A toy's front wheel trails behind a vertical pivot and swings 20 degrees each time the toy reverses. This part joins wheel pin and pivot. Datum: the pivot's axis at floor level; x to the rear, y to the right, z up.

- Pivot: a fixed greased ABS post, 3.9 mm at z = 5.0, tapering 0.6 degrees a side to its top at z = 9.6. It stands on a round shoulder at z = 5.0, 5.8 mm across at its foot on the floor plate; a fixed 5 mm face closes it at z = 9.6.
- Wheel pin: steel, 1.8 mm, along y at x = 5, z = 5. Its 3 mm head begins at y = 0.9, and the wheel's boss at y = -3.3. The pin turns here. Beyond the wheel its far end rolls under a fixed rail at y = -10.7, which takes the rest of the wheel's load.
- A floor plate lies below, its top at z = 3.2.
- Worst load: 30 N upward from the pin.
- Must swing freely under a very light push, for the toy's life, without service.
- 200,000 a year.

Two slow bearings with little grease call for acetal, which slides well on steel and ABS. One moulding does both.

A ring of 6.2 mm runs on the post with a 4.15 mm bore, so 0.25 mm of play at the root. It is 4.25 mm tall, which limits tilt, because the pin pushes up 5 mm behind the post. Its top stops 0.05 mm below the closing face and passes the wheel's load there. A cone at the bottom leads it onto the post.

An arm runs back to a block with the cross bore, 1.95 mm across and 3.9 mm long. That leaves 0.3 mm of end play between head and wheel. The block reaches down to z = 3.4, which puts 0.6 mm of plastic under the bore and keeps 0.2 mm off the floor plate. At the arm's root 30 N bends a section of 3.3 x 2.2 mm to about 21 MPa, well within acetal. A side core forms the cross bore.

The part in OpenSCAD (millimetres):

```openscad
// Knuckle. Its origin is the pivot's axis on the floor. It swings on the greased post, and the front pin turns in its cross bore.

$fn = 96;
eps = 0.01;

END_PLAY = 0.2;
WHEEL_PLAY = 0.15;
FRONT_D = 10;
FRONT_W = 3;
TRAIL = 5;
PIVOT_Y = 5;
PIVOT_D = 3.9;
PIVOT_TOP_Z = 9.6;
KNUCKLE_D = 6.2;
KNUCKLE_Z = 5.3;
KNUCKLE_PLAY = 0.25;
ARM_HALF = 0.8;
ARM_END = 6.8;
ARM_LOW_Z = 3.4;
ARM_TOP_Z = 7.5;
FRONT_JOURNAL_D = 1.8;

cheek = PIVOT_Y - FRONT_W / 2 - 2 * END_PLAY;
bore_d = PIVOT_D + KNUCKLE_PLAY;
lead_in = 0.3;

module arm() {
    translate([0, 0.6 - cheek, KNUCKLE_Z])
        cube([ARM_END, cheek + ARM_HALF - 0.6, ARM_TOP_Z - KNUCKLE_Z]);
    translate([2 * TRAIL - ARM_END, -cheek, ARM_LOW_Z])
        cube([2 * (ARM_END - TRAIL), cheek + ARM_HALF, ARM_TOP_Z - ARM_LOW_Z]);
}

module pivot_bore() {
    translate([0, 0, KNUCKLE_Z - eps]) {
        cylinder(h = PIVOT_TOP_Z, d = bore_d);
        // lead-in
        cylinder(h = lead_in + eps,
                 d1 = bore_d + 0.4 + 2 * eps,
                 d2 = bore_d + 0.4 - 2 * lead_in);
    }
}

module cross_bore() {
    translate([TRAIL, -cheek - eps, FRONT_D / 2])
        rotate([-90, 0, 0])
            cylinder(h = cheek + ARM_HALF + 2 * eps, d = FRONT_JOURNAL_D + WHEEL_PLAY);
}

difference() {
    union() {
        arm();
        translate([0, 0, KNUCKLE_Z])
            cylinder(h = PIVOT_TOP_Z - KNUCKLE_Z - 0.05, d = KNUCKLE_D);
    }
    pivot_bore();
    cross_bore();
}
```
